Two boards, each 32 mm across with a rim 2 mm wide, need an airtight wall between them, and this part covers half of the way round. With the reservoir full the boards are 6 mm apart and parallel. One of them then swings about an axis 20 mm from its centre, by 8° inward and 1° outward, many times in every song. The air is at 0.7 kPa and the spring behind it gives only about 0.5 N at the board's centre, so the wall must fold almost without force. At the fixed board there is a recess 2.2 mm wide round the rim. Two per reservoir make 24 a year.

At 0.7 kPa the wall is hardly loaded, so softness and tightness decide. I use leather 0.25 mm thick, moulded damp over a block so that it keeps its shape when dry.

The far edge of the moving board is 36 mm from the hinge. There the gap shrinks from 6 to about 1 mm and can open to 6.6 mm. A straight wall would be pulled tight at that end, so the skin has a crease 2 mm deep. Its two slopes measure 7.2 mm together and are never drawn taut, and they tell the leather to fold inward.

A band of 2 mm at each edge is cemented round the rims. One end of each half is stepped out by the leather's thickness and laps over the next half by 12°, or 3.4 mm. Even doubled, the skin is 0.5 mm thick and lies well inside the recess.

CAD program (FreeCAD, mm):

```python
"""Reservoir skin."""

import FreeCAD as App
import Part
from FreeCAD import Vector

BELLOWS_D = 32
SKIN_T, SKIN_LAP, SKIN_SEAM, CREASE = 0.25, 2, 12, 2  # pneumatic leather: thickness, lap on each board, degrees (3.4 mm) of lap at each seam, depth of the fold
RESERVOIR_GAP = 6


def fold(gap):
    """The inner face of a skin, as (radius, z): a lap on each board, and a crease between them that is never drawn taut."""
    r = BELLOWS_D / 2
    return [(r, 0), (r, SKIN_LAP), (r - CREASE, SKIN_LAP + gap / 2), (r, SKIN_LAP + gap), (r, 2 * SKIN_LAP + gap)]


gap = RESERVOIR_GAP
origin, axis = Vector(0, 0, 0), Vector(0, 0, 1)


def layers(first, last):
    points = [Vector(r + first * SKIN_T, 0, z) for r, z in fold(gap)]
    points += [Vector(r + last * SKIN_T, 0, z) for r, z in fold(gap)[::-1]]
    return Part.Face(Part.makePolygon(points + points[:1]))


skin = layers(0, 1).rotated(origin, axis, -SKIN_SEAM / 2).revolve(origin, axis, 180)
seam = layers(1, 2).rotated(origin, axis, 180 - SKIN_SEAM).revolve(origin, axis, 1.5 * SKIN_SEAM)
leather = skin.fuse(seam).removeSplitter()

result = leather
Part.show(result)
```
